Design the body of a running robot's ankle drive: peak 59 N m, road spray, 200 a year. Depths run back from the output face; angles start at the plug.

- Shin: register 74.06 mm, 2 deep; six M3 screws on a 67.5 circle, first at 30°, reaching 5 mm in. Its rim must press on the output bearing.
- Output bearing: 61 x 5, at the face.
- Ring gear: 54.94 across, depth 9 to 21, with four lobes of 6.94 on a 53 circle, first at 45°.
- Rotor bearing: 21 x 5, from depth 22.
- Stator: 66.94 x 11, from depth 25.5; windings reach 2 further forward.
- Bearing plate: 69.08, pressed in from depth 39 to 41.
- Cap: spigot 68.94, shoulder at depth 53.5, three M3 threads at depth 48.5, at 60°, 180° and 300°. Its plug window, 12 wide, starts at depth 47. An O-ring, 66 x 1.5, seals the spigot in the bore, just behind the bearing plate.
- A hose band 9 wide grips the outside at depth 25.

Everything here shares one axis, so the body is turned from 7075 bar, with bores that step down from both ends to a 2 mm web at depth 21. Milling adds the rest. The outside is a plain 74 mm cylinder, which suits the shin's register and the hose band.

The bearing's seat is 4.96 deep for a 5 mm ring, so the shin's rim nips it. The ring gear takes about 56 N m of reaction. Four round pockets hold its lobes, with 56 / (4 x 0.0265) = 530 N on each. The wall is 9.5 mm round the gears and 3.5 round the stator. Behind the web a groove round the bearing's hub gives the windings room.

Six M3 threads, 6.6 deep, take the shin's screws. At the back, three countersunk holes let the cap's screws lie under the skin, and a notch 13 wide clears the plug.

The model, in build123d:

```python
"""Small housing."""

import math
from dataclasses import dataclass
from build123d import *

PRESS = 0.03
SNUG = 0.02
NIP = 0.04
LEAD_IN = 0.4
PITCH = {2.5: 0.45, 3: 0.5, 4: 0.7, 5: 0.8, 6: 1.0}
CLEAR = {2.5: 2.9, 3: 3.4, 4: 4.5, 5: 5.5, 6: 6.6}


@dataclass(frozen=True)
class Stage:
    """A planetary stage whose ring stands still."""
    module: float
    teeth: tuple         # sun, planet, ring
    planets: int
    face: float

    @property
    def circles(self):
        return [self.module * count for count in self.teeth]

    @property
    def axles(self):
        return ring_of(self.planets, sum(self.circles[:2]), 0)

    @property
    def ratio(self):
        return 1 + self.teeth[2] / self.teeth[0]


@dataclass(frozen=True)
class Drive:
    """A joint drive. Its output face is z = 0, its plug points along X, and depths run back from that face."""
    name: str
    d: float
    length: float
    roller: tuple        # crossed roller bearing: bore, outside, width
    ball: tuple          # rotor bearings: bore, outside, width
    rotor_press: float   # the rotor's interference on its shaft
    case_screws: tuple   # count, thread, circle
    out_screws: tuple
    cap_screws: int
    pilot: float
    boss: float          # hub of the driven link
    land: float          # how far that hub bears on the inner ring
    opening: float       # hole in the carrying link, whose rim bears on the outer ring
    seat: float          # thickness of the carrying link
    flange: float
    pins: tuple          # carrier pins: count, diameter
    dowels: tuple        # how many of them stand out into the link, and its holes for them
    stages: tuple        # at the motor, at the output
    carrier: float       # plate or thrust washer between flange and planets
    lobe: float          # four of them key the ring gear
    wall: tuple          # depths of the wall between gears and motor
    motor: tuple         # stator outside, air gap, stack
    deck: float          # depth of the board's face
    cap_bore: tuple      # spigot outside, inside
    tube: float
    ways: int            # pins of its plugs
    window: float        # for the inlet's plug
    cable: float
    lead_y: float        # where the windings' leads rise to the board
    lead_hole: float
    relief: tuple        # where the bearing plate's rim stands back from the phases' copper: half width, from
    gap_pad: float       # its thickness before the board squeezes it

    @property
    def ratio(self):
        return round(math.prod(stage.ratio for stage in self.stages), 3)

    @property
    def board(self):
        return self.cap_bore[1] - 1

    @property
    def board_holes(self):
        return ring_of(3, self.board - 7, 30)

    @property
    def phase_places(self):
        return [(k * PHASE_PITCH, self.lead_y) for k in (-1, 0, 1)]

    @property
    def sockets(self):
        """X of the pegs of the inlet, which faces the window, and of the outlet, which faces the hollow shaft."""
        return self.board / 2 - 5.2, 9.6 - self.board / 2

    @property
    def gear(self):
        return self.roller[1] - 6

    @property
    def lobes(self):
        return ring_of(4, self.gear + 5 - self.lobe)

    @property
    def pin_places(self):
        return ring_of(self.pins[0], self.out_screws[2], 0)

    @property
    def dowel_places(self):
        return self.pin_places[:self.dowels[0]]

    @property
    def stack(self):
        return self.wall[1] + 2.5, self.wall[1] + 2.5 + self.motor[2]

    @property
    def plate(self):
        """Depths of the bearing plate's web."""
        return self.stack[1] + 2.5, self.stack[1] + 4.5

    @property
    def well(self):
        """Diameter and depth of the bearing plate's well, in which the encoders' rings turn."""
        return self.tube + 23, self.deck - BOARD_T - 6.7

    @property
    def pad_seat(self):
        """Depth of the bearing plate's face on which the board squeezes the gap pad."""
        return round(self.deck - BOARD_T - PAD_GAP, 1)

    @property
    def journals(self):
        """Depths of the rear faces of the two rotor bearings."""
        return self.wall[0] + 1 + self.ball[2], self.well[1] - 1.2

    @property
    def seam(self):
        return self.deck + 5

    @property
    def plug(self):
        """On the skin, in the middle of the window; its X points toward the output."""
        return Plane((self.d / 2, 0, SILL - self.deck - WINDOW_H / 2), (0, 0, 1), (1, 0, 0))


SMALL = Drive("Small", d=74, length=62, roller=(50, 61, 5), ball=(12, 21, 5), rotor_press=PRESS, case_screws=(6, 3, 67.5), out_screws=(6, 4, 38), cap_screws=3,
              pilot=25, boss=54, land=54, opening=57, seat=6, flange=7, pins=(3, 4), dowels=(1, 4.1),
              stages=(Stage(0.5, (24, 36, 96), 3, 3), Stage(0.5, (24, 36, 96), 3, 7)), carrier=2, lobe=7, wall=(21, 23),
              motor=(67, 49, 11), deck=48.5, cap_bore=(69, 62), tube=8, ways=4, window=12, cable=2.8, lead_y=27, lead_hole=1.75, relief=(20.5, 0), gap_pad=2.5)
BOARD_T = 1.6
PHASE_PITCH = 5.4
CAP_THREAD = 3
PAD_GAP = 2.4
SILL = 1.5
WINDOW_H = 13
COLLAR_D = 120
COLLAR_T = (4, 6)
ACROSS = {"x": Plane.YZ, "y": Plane.XZ, "z": Plane.XY}
CUT = Mode.SUBTRACT
CENTRE = [(0, 0)]


def polar(radius, angle):
    return radius * math.cos(math.radians(angle)), radius * math.sin(math.radians(angle))


def ring_of(count, circle, first=None):
    """Evenly spaced points on a circle; unless told otherwise they straddle the X axis."""
    return [polar(circle / 2, (180 / count if first is None else first) + 360 * k / count) for k in range(count)]


def outline(corners=(), circles=(), blend=0):
    """A polygon of (u, v) or (u, v, corner radius), merged with circles (u, v, diameter); blend rounds the corners that are left."""
    with BuildSketch() as sketch:
        if corners:
            Polygon(*[c[:2] for c in corners], align=None)
            for u, v, radius in (c for c in corners if len(c) == 3):
                fillet(sketch.vertices().sort_by_distance((u, v, 0))[0], radius)
        for u, v, d in circles:
            with Locations((u, v)):
                Circle(d / 2)
        if blend:
            ends = [(edge @ t, edge % t) for edge in sketch.edges() for t in (0, 1)]
            ways = {v: [way for point, way in ends if (point - Vector(v)).length < 1e-4] for v in sketch.vertices()}
            fillet([v for v, (a, b) in ways.items() if a.cross(b).length > 0.05], blend)
    return sketch.sketch


def block(u0, u1, v0, v1, radius=0):
    """A rectangle between limits, with rounded corners."""
    with BuildSketch() as sketch:
        with Locations(((u0 + u1) / 2, (v0 + v1) / 2)):
            RectangleRounded(abs(u1 - u0), abs(v1 - v0), radius) if radius else Rectangle(abs(u1 - u0), abs(v1 - v0))
    return sketch.sketch


def discs(d, points=CENTRE):
    with BuildSketch() as sketch:
        with Locations(*points):
            Circle(d / 2)
    return sketch.sketch


def slab(across, start, end, sketch, mode=Mode.ADD):
    """Extrudes a sketch from one coordinate to another, along a named axis or a plane's normal."""
    plane = ACROSS[across] if isinstance(across, str) else across
    way = Vector(0, 1, 0) if plane is ACROSS["y"] else plane.z_dir
    extrude(sketch.moved(Pos(way * start) * plane.location), amount=end - start, dir=way, mode=mode)


def drill(across, start, end, d, points=CENTRE):
    slab(across, start, end, discs(d, points), CUT)


def tap(across, start, end, thread, points=CENTRE):
    """Blind tapped holes; the core hole runs on two pitches."""
    drill(across, start, end + math.copysign(2 * PITCH[thread], end - start), thread - PITCH[thread], points)
    drill(across, start, end, thread, points)


def turn(profile, plane=Plane.XY, mode=Mode.ADD):
    """Revolves a closed profile of (diameter, height) or (diameter, height, chamfer) about a plane's normal."""
    corners, points = [Vector(p[0] / 2, p[1]) for p in profile], []
    for k, corner in enumerate(corners):
        beside = (corners[k - 1], corners[(k + 1) % len(corners)])
        points += [corner + (p - corner).normalized() * profile[k][2] for p in beside] if len(profile[k]) == 3 else [corner]
    half = outline([(p.X, p.Y) for p in points]).moved(plane.location * Plane.XZ.location)
    revolve(half, Axis(plane.origin, plane.z_dir), mode=mode)


def cap_screw_planes(drive):
    """A plane on the head of each screw round the housing, just under its skin."""
    return [Plane((x, y, -drive.deck), (0, 0, 1), (x, y, 0)) for x, y in ring_of(drive.cap_screws, drive.d - 0.5)]


def turned_housing(drive, collar=False):
    """The output bearing, bought within 0.02 of its width, is bonded in, and the shin's rim nips it."""
    front, seat, roller, width = drive.wall[0], drive.ball[1] + SNUG, drive.roller[1] + SNUG, drive.roller[2] - NIP
    stator, spigot, neck = drive.motor[0], drive.cap_bore[0], COLLAR_T[0] - drive.seam
    end = [(drive.d, neck), (COLLAR_D, neck, 0.2), (COLLAR_D, -drive.seam, 0.3)] if collar else [(drive.d, -drive.seam, 0.6)]
    with BuildPart() as housing:
        turn([(drive.d, 0, LEAD_IN), *end, (spigot, -drive.seam, LEAD_IN), (spigot, -drive.plate[0]), (stator, -drive.plate[0], 0.3), (stator, -drive.stack[0]),
              (seat, -drive.stack[0], LEAD_IN), (seat, -front - 1), (seat - 3, -front - 1), (seat - 3, -front),
              (drive.gear, -front), (drive.gear, -width), (roller, -width), (roller, 0, LEAD_IN)])
    return housing.part


def housing_features(drive):
    """Threads for the link, pockets for the ring gear's lobes, room for the windings round the bearing's hub, and the plug's notch."""
    count, thread, circle = drive.case_screws
    tap("z", 0, -2.2 * thread, thread, ring_of(count, circle))
    drill("z", -1, -drive.wall[0], drive.lobe, drive.lobes)
    slab("z", -drive.stack[0], -drive.wall[1], discs(drive.motor[0] - 2) - discs(drive.ball[1] + 6), CUT)
    slab("z", -drive.seam, SILL + 0.5 - drive.deck, block(drive.board / 2, drive.d, -drive.window / 2 - 0.5, drive.window / 2 + 0.5), CUT)


drive = SMALL

head, hole = 2.24 * CAP_THREAD, CLEAR[CAP_THREAD]
with BuildPart() as housing:
    add(turned_housing(drive))
    housing_features(drive)
    for plane in cap_screw_planes(drive):
        turn([(0, 1), (head + 2, 1), (hole, (hole - head) / 2), (hole, -6), (0, -6)], plane, CUT)

result = housing.part
```
